Design the male half of the alignment joint on top of an artificial knee. All heights are from the pyramid's neck.

- Coupling pattern: inverted pyramid 10 mm high, 16 mm across flats at the top, faces at 14 degrees, on a dome of 25 mm radius that meets the neck at 21 mm across.
- The mating receiver has a 28 mm bore, tilts by 7 degrees about the dome's centre and is held by four M8 set screws on the faces.
- The knee's aluminium head ends in a flat, 39 mm across, 7 mm below the neck, with an 18 mm bore 12.5 mm deep.
- An M8 screw comes up the bore's centre and reaches 10 mm into this part.
- Two M5 screws from opposite sides, 15 mm below the neck, end 6 mm from the axis and must stop it turning.
- 2,240 N along the leg; 130 N m bending, millions of times in part.
- 300 a year.

Set screws press hard on small faces, so the stud is 420 stainless steel, quenched and tempered. It is turned, and the four faces are then milled.

Square corners would strike the receiver. Turned back to 19.5 mm at the top, they swing out to 13.7 mm at 7 degrees, inside the bore's 14 mm. Each face runs into the dome in a 2 mm radius, because the 11 mm neck is where fatigue would start.

Below, a 38.4 mm flange sits on the head. To keep its edge from lifting under 130 N m, the M8 screw must pull this ring, 38.4 mm outside and 18 mm inside, down with at least 8 x 130 x 0.0384 / (0.0384² + 0.018²) = 22,000 N, or 22 kN. That takes a class 12.9 screw, tightened to 26 kN; its proof load is 35.5 kN. Its thread is 12 mm deep. The spigot is ground to 17.97 mm for a close fit in the 18 mm bore, and two 5.1 mm holes, 3.5 mm deep, take the tips of the side screws.

The part in build123d (millimetres):

```python
"""Pyramid stud. The pyramid of the knee."""

from math import acos, copysign, radians, sqrt, tan
from build123d import *

SIDES = (-1, 1)
UP = (0, 0, 1)
BREAK = 0.5
PYRAMID_W, PYRAMID_H, PYRAMID_SLOPE, PYRAMID_D, PYRAMID_TIP = 16, 10, 14, 21, 19.5  # the corners are turned back to clear the tilted receiver
PYRAMID_ROOT = 2  # the radius in which each face meets the dome
DOME_R, DOME_D, DOME_FOOT, CROWN_D = 25, 36, -7, 38.4  # the knee's dome runs on down to the crown of its head
DOME_CENTRE = -sqrt(DOME_R**2 - (PYRAMID_D / 2) ** 2)
SPIGOT_D = 18
SPIGOT_L = 12
SPIGOT_PLAY = 0.03
PEG_D = 5
PEG_DEPTH = 3
PEG_DROP = 8


def outline(points):
    """A face through points (u, v); a third number is the radius of the arc that ends there, positive if it turns right."""
    edges = []
    for a, b in zip(points, [*points[1:], points[0]]):
        p, q = Vector(*a[:2]), Vector(*b[:2])
        if len(b) == 3:
            sag = b[2] - copysign(sqrt(max(b[2] ** 2 - (q - p).length ** 2 / 4, 0)), b[2])
            edges.append(Edge.make_three_point_arc(p, (p + q) / 2 + Vector(p.Y - q.Y, q.X - p.X).normalized() * sag, q))
        elif (q - p).length > 1e-6:
            edges.append(Edge.make_line(p, q))
    face = Face(Wire(edges))
    return face if face.normal_at().Z > 0 else -face


def blended(corners):
    """Points for outline() from corners (u, v); a third number rounds that corner."""
    points = []
    for k, c in enumerate(corners):
        if len(c) == 2:
            points.append(c)
            continue
        at = Vector(*c[:2])
        a, b = (at - Vector(*corners[k - 1][:2])).normalized(), (Vector(*corners[(k + 1) % len(corners)][:2]) - at).normalized()
        reach = c[2] * tan(acos(a.dot(b)) / 2)
        points += [tuple(at - a * reach)[:2], (*tuple(at + b * reach)[:2], copysign(c[2], -a.cross(b).Z))]
    return points


def half(*points):
    """The half section of a round piece about z, through points (diameter, z)."""
    return Plane.XZ * outline([(p[0] / 2, *p[1:]) for p in points])


def side_view(points, x=0):
    return Plane.YZ.offset(x) * outline(points)


def facing(at, way):
    return Plane(at, z_dir=way).location


def hole(at, along, d, depth, **more):
    """A drilled hole; more: tap, tap_depth, pitch, ream, countersink, flat (its floor)."""
    return {"at": list(at), "along": list(along), "d": d, "depth": depth, **more}


def drill(holes):
    """Cuts holes from the piece that is being built."""
    for h in holes:
        d, depth = h.get("ream", h["d"]), h["depth"]
        wall = [(h["tap"], 0), (h["tap"], h["tap_depth"]), (d, h["tap_depth"])] if "tap" in h else [(d, 0)]
        if "countersink" in h:
            wall = [(h["countersink"], 0), (wall[0][0], (h["countersink"] - wall[0][0]) / 2), *wall[1:]]
        section = half((0, 0), *wall, (d, depth), (0, depth + (0 if h.get("flat") else 0.3 * d)))
        add(facing(h["at"], h["along"]) * Solid.revolve(section, 360, Axis.Z), mode=Mode.SUBTRACT)


def dome_z(d):
    return DOME_CENTRE + sqrt(DOME_R**2 - d * d / 4)


DOME = [(DOME_D, dome_z(DOME_D)), (PYRAMID_D, 0, -DOME_R), (PYRAMID_D, PYRAMID_H / 2), (PYRAMID_TIP, PYRAMID_H), (0, PYRAMID_H)]
SPIGOT_Z = DOME_FOOT - PEG_DROP
STUD_THREAD = hole((0, 0, DOME_FOOT - SPIGOT_L), UP, 6.8, 14, tap=8, tap_depth=12)
STUD_HOLES = [hole((s * SPIGOT_D / 2, 0, SPIGOT_Z), (-s, 0, 0), PEG_D + 0.1, PEG_DEPTH + BREAK, flat=True) for s in SIDES]


def cut_pyramid():
    neck = PYRAMID_W / 2 - PYRAMID_H * tan(radians(PYRAMID_SLOPE))
    flank = side_view(blended([(neck, 0, PYRAMID_ROOT), (PYRAMID_D, 0), (PYRAMID_D, PYRAMID_H), (PYRAMID_W / 2, PYRAMID_H)]))
    for turn in range(0, 360, 90):
        extrude(flank.rotate(Axis.Z, turn), PYRAMID_D, both=True, mode=Mode.SUBTRACT)


def stud_section(stock=0):
    d, end = SPIGOT_D - SPIGOT_PLAY + 2 * stock, DOME_FOOT - SPIGOT_L
    return half((0, end), (d - 2 * (BREAK + stock), end), (d, end + BREAK + stock), (d, DOME_FOOT), (CROWN_D, DOME_FOOT), (CROWN_D, dome_z(CROWN_D)), *DOME[1:])


with BuildPart() as stud:
    revolve(stud_section(), Axis.Z)
    cut_pyramid()
    drill([STUD_THREAD, *STUD_HOLES])

result = stud.part
```
